Retains the front glass of a small underwater lamp.

Datum: the front rim of the lamp body, which is 6061.

- The body has an external thread M34 × 1 over its first 7 mm, then a relief, and a 36 mm shoulder 9 mm behind the rim.
- The glass is 24 mm across and flush with the rim. An O-ring lies round its edge, in a groove that reaches out to 27.1 mm.
- The lamp's light comes through an opening of 18 mm behind the glass and may not be cut.
- At depth the sea holds the glass in. On deck, knocks and a little inside pressure may push it out.
- Fitted and removed by hand; salt water; 80 a year.

The sea does the heavy holding, so a light screwed ring is enough. I turn it from 6061 bar, the same metal as the body so that the pair does not corrode each other. Bare aluminium threads still gall, and salt water seizes them, so that the ring would no longer come off by hand. So the ring is anodised all over, and its thread is coated with silicone grease at each fitting. The film narrows the thread a little, so the thread is gauged after anodising.

A lip 2.5 mm thick lies across the front. Its opening is 20 mm, so it covers 2 mm of the glass's edge and the whole O-ring groove, yet stays outside the 18 mm light opening. Its outer and inner front edges are chamfered.

The skirt is 39 mm across, which leaves 2.5 mm of wall outside the thread, less the depth of the knurl. It reaches 8 mm back, 1 mm short of the shoulder, so the lip always seats on the rim first. The thread is 6 mm long, and a 2 mm relief behind the lip gives the threading tool room to run out.

A smooth outside would give wet fingers no hold. So the ring has a straight, cut knurl of 1 mm pitch over the 8.9 mm between the outer chamfers. Its 122 grooves are 0.3 mm deep, so that they run out on the chamfers, of which the rear one is only 0.4 mm. That leaves 2.2 mm of wall outside the thread and 1.9 mm at the relief.

The part in CadQuery (millimetres):

```python
"""Aux bezel: 6061, anodised all over. Its thread gets silicone grease at each fitting."""

import cadquery as cq

AUX_WINDOW = 24  # diameter
BEZEL_THREAD = 10
BEZEL_OVER = 15
BEZEL_L = 8
BEZEL_LIP = 2.5
KNURL_GROOVES, KNURL_DEPTH = 122, 0.3  # straight, at 1 mm pitch

aperture_r = (AUX_WINDOW - 4) / 2
thread_r = (AUX_WINDOW + BEZEL_THREAD) / 2
skirt_r = (AUX_WINDOW + BEZEL_OVER) / 2


def half_section():
    """The half section of a turned piece, in the XZ plane."""
    return cq.Workplane("XZ").polyline([
        (aperture_r, 0),
        (thread_r + 0.3, 0),
        (thread_r + 0.3, -2),
        (thread_r, -2),
        (thread_r, -BEZEL_L + 0.3),
        (thread_r + 0.3, -BEZEL_L),
        (skirt_r - 0.4, -BEZEL_L),
        (skirt_r, -BEZEL_L + 0.4),
        (skirt_r, BEZEL_LIP - 1.2),
        (skirt_r - 1.2, BEZEL_LIP),
        (aperture_r + 1.5, BEZEL_LIP),
        (aperture_r, BEZEL_LIP - 1.5),
    ]).close()


piece = half_section().revolve(360, (0, 0), (0, 1))

# Square bars, set on edge 0.1 mm outside the skirt, cut the knurl's V grooves
knurl_bars = (
    cq.Workplane("XY", origin=(0, 0, -1.5 * BEZEL_L))
    .polarArray(skirt_r + 0.1, 180 / KNURL_GROOVES, 360, KNURL_GROOVES)
    .polygon(4, 2 * (KNURL_DEPTH + 0.1))
    .extrude(3 * BEZEL_L)
)

result = piece.cut(knurl_bars)
```
